At the tip of our glass lifter's boom the head tilts about a cross pin. Design the hub that carries this pin in the boom.

Everything is symmetrical about the boom's middle plane. Two boom plates, 15 mm thick, have their outer faces 110 mm apart, and the hub joins them. Their edge has a 44 mm radius round the pin. The head's two side plates pass outside, with inner faces 112 mm apart, and the 30 mm pin is carried in them. We stock wrapped bushes for it, 34 mm outside and 30 mm long.

With 600 kg straight ahead the pin loads the hub with up to 50 kN, evenly. With the glass swung to the side it is about 25 kN plus a twist of 3 kN m along the boom. The motion is slow, the weather anything. 40 a year.

One tube right across the boom keeps both bushes in line and ties the two plates together. Two short hubs would each have to be lined up in the weld.

The length is 111 mm, so the hub stands 0.5 mm proud of each boom plate and 0.5 mm short of each head plate. The head then runs against the hub's turned end and not against a weld or paint. For that the hub is welded to the boom plates on their inner faces only: a fillet outside would stand out further than the 0.5 mm and foul the head.

The bushes sit at the ends, 81 mm between centres, as far apart as the hub allows. The 3 kN m twist makes 37 kN on each, and with half of the 25 kN the worse one carries about 50 kN, or 55 MPa on 30 x 30 mm. That is moderate for a slow wrapped bush.

The outside is 56 mm. That gives 11 mm of wall round the bush and still leaves 16 mm of boom plate outside it. The bore is a plain 34 mm all through, so one reamer trues both seats after welding. Turned from S355, with small chamfers for the bushes.

The model, in OpenSCAD:

```openscad
// Tilt boss. The pin's axis is z, and z = 0 is the boom's middle plane.

$fn = 96;

END_PLAY = 0.5;  // at each end of a boss
LEAD = 1;  // lead-in chamfer, measured on the diameter
BUSH = 34;  // wrapped bush, ISO 3547: outside diameter for the 30 mm pin
HORN_HALF = 55;

outside = 56;
length = 2 * (HORN_HALF + END_PLAY);

a = BUSH / 2;
b = outside / 2;
h = length / 2;

// A round piece from its half section (radius, z).
module turned(profile) {
    rotate_extrude()
        polygon(profile);
}

turned([
    [a + LEAD / 2, -h],
    [b - LEAD / 2, -h],
    [b, LEAD / 2 - h],
    [b, h - LEAD / 2],
    [b - LEAD / 2, h],
    [a + LEAD / 2, h],
    [a, h - LEAD / 2],
    [a, LEAD / 2 - h]
]);
```
